This box covers a drone's motor controller and carries the motor on its roof. Datum: the rotor's axis, and the mount's flat top as z = 0; x points outward. Four M4 screws come up through the mount at x = -50 and 46, y = ±29, and reach z = 13 at most. The controller with its plug fills x = -52 to 48, 44 mm wide and 13 mm high, with ears to y = ±31 at x = 9. Wires enter from below through a 30 × 16 mm slot at x = -76. The motor seats at z = 27.5 with a 37 mm pilot, 3 mm deep, and four M4 threads on a 22 mm radius, at 45° to the arm. Its plug, 10 × 26 mm with a 16 × 32 × 2 mm foam-faced flange, hangs at x = 35 and must float 1 mm each way. The bell turns above z = 32 within a 65 mm radius. Thrust is 330 N, torque 15 N m. Spray everywhere, but the controller is potted and its sockets are sealed; 900 a year.

All thrust and torque pass through this cover, so I make it from solid 6061 and not from sheet or plastic. Milling suits 900 a year, which is few for a casting die.

The box is 148 by 68 mm. Its roof is 4 mm thick under the motor, where torque puts 15 N m / (4 × 22 mm) = 170 N on each screw. Inboard of the motor's screws a pocket thins it to 2 mm, like the walls, to save mass. The walls thicken only round the four mount screws, whose M4 threads are 14 mm deep.

A 37.1 mm hole centres the motor. The plug passes through a 12 × 28 mm slot with a recess 2 mm deep for its flange, 1 mm larger all round, so the plug can find its sockets. A hump at the inboard end rises 10 mm above the roof and ends 2 mm short of the bell's sweep. The box is tumbled and anodised.

The model, in CadQuery:

```python
"""Controller box. z counts from the arm tube's axis, so the mount's flat top lies at z = 25.5."""

import math
import cadquery as cq

TAP_DRILL = {3: 2.5, 4: 3.3, 5: 4.2, 6: 5, 8: 6.8}
CLEAR = {3: 3.4, 4: 4.5, 5: 5.5, 6: 6.6, 8: 9}
BOX_X, BOX_W, BOX_Z, BOX_CORNER, BOX_WALL, BOX_ROOF = (-95, 53), 68, (25.5, 53), 4, 2, 4
HUMP_X, HUMP_W, HUMP_Z = (-90, -67), 54, 63
THIN_ROOF_X, THIN_ROOF_W = (-82, -28), 48  # inboard of the motor's screws the roof is as thin as the walls
BOX_SCREWS = [(x, y) for x in (-50, 46) for y in (-29, 29)]
PHASE_X, PHASE_BODY, PHASE_FLOAT, PHASE_FLANGE = 35, (10, 26), 1, (3, 2)  # the flange's rim and thickness
PILOT_D = 37
MOTOR_SCREW_R = 22


def rounded_block(x, w, z, corner, inset=0):
    """A block between two x and two z, with its upright edges rounded."""
    return (
        cq.Workplane("XY", origin=(sum(x) / 2, 0, z[0]))
        .rect(x[1] - x[0] - 2 * inset, w - 2 * inset)
        .extrude(z[1] - z[0])
        .edges("|Z")
        .fillet(corner - inset)
    )


def phase_slot(z, more=PHASE_FLOAT):
    """The plug's outline, larger all round."""
    return (
        cq.Workplane("XY", origin=(PHASE_X, 0, z[0]))
        .slot2D(PHASE_BODY[1] + 2 * more, PHASE_BODY[0] + 2 * more, 90)
        .extrude(z[1] - z[0])
    )


def box_room():
    """The walls thicken round the four screws."""
    (x0, x1), w, boss = (BOX_X[0] + BOX_WALL, BOX_X[1] - BOX_WALL), BOX_W / 2 - BOX_WALL, BOX_SCREWS[1][1] - 4.5
    a, b = BOX_SCREWS[0][0], BOX_SCREWS[-1][0]
    side = [(x0, w, 5.5), (a - 12, w, 5.5), (a - 4, boss, 3), (a + 4, boss, 3), (a + 12, w, 5.5), (b - 12, w, 5.5), (b - 4, boss, 3), (x1, boss, 5.5)]
    points = [*side, *((x, -y, r) for x, y, r in side[::-1])]
    height = BOX_Z[1] - BOX_Z[0] - BOX_ROOF
    room = (
        cq.Workplane("XY", origin=(0, 0, BOX_Z[0]))
        .polyline([(x, y) for x, y, r in points])
        .close()
        .extrude(height)
    )
    for x, y, r in points:
        corner = cq.selectors.NearestToPointSelector((x, y, BOX_Z[0] + height / 2))
        room = room.edges("|Z").edges(corner).fillet(r)
    return room


def screw_hole():
    """A blind tapped hole with the drill's point, wider for its first 14 mm."""
    r = TAP_DRILL[4] / 2
    tip = r / math.tan(math.radians(70))
    return (
        cq.Workplane("XZ")
        .polyline([(0, 0), (2, 0), (2, 14), (r, 14), (r, 17), (0, 17 + tip)])
        .close()
        .revolve(360, (0, 0), (0, 1))
    )


hump = rounded_block(HUMP_X, HUMP_W, (BOX_Z[1], HUMP_Z), 8).faces(">Z").edges().chamfer(1.5)
loft_room = rounded_block(HUMP_X, HUMP_W, (BOX_Z[0], HUMP_Z - BOX_WALL), 8, BOX_WALL)
pocket = rounded_block(THIN_ROOF_X, THIN_ROOF_W, (0, BOX_Z[1] - BOX_WALL), 6)
slot = phase_slot((0, HUMP_Z))
recess = phase_slot((BOX_Z[1] - PHASE_FLANGE[1], BOX_Z[1]), PHASE_FLANGE[0] + PHASE_FLOAT)
base = cq.Workplane("XY", origin=(0, 0, BOX_Z[0]))
pilot = base.circle((PILOT_D + 0.1) / 2).extrude(30)
motor_screws = base.polarArray(MOTOR_SCREW_R, 45, 360, 4).circle(CLEAR[4] / 2).extrude(30)

box = (
    rounded_block(BOX_X, BOX_W, BOX_Z, BOX_CORNER)
    .union(hump)
    .cut(box_room())
    .cut(loft_room)
    .cut(pocket)
    .cut(slot)
    .cut(recess)
    .cut(pilot)
    .cut(motor_screws)
)
for x, y in BOX_SCREWS:
    box = box.cut(screw_hole().translate((x, y, BOX_Z[0])))

result = box
```
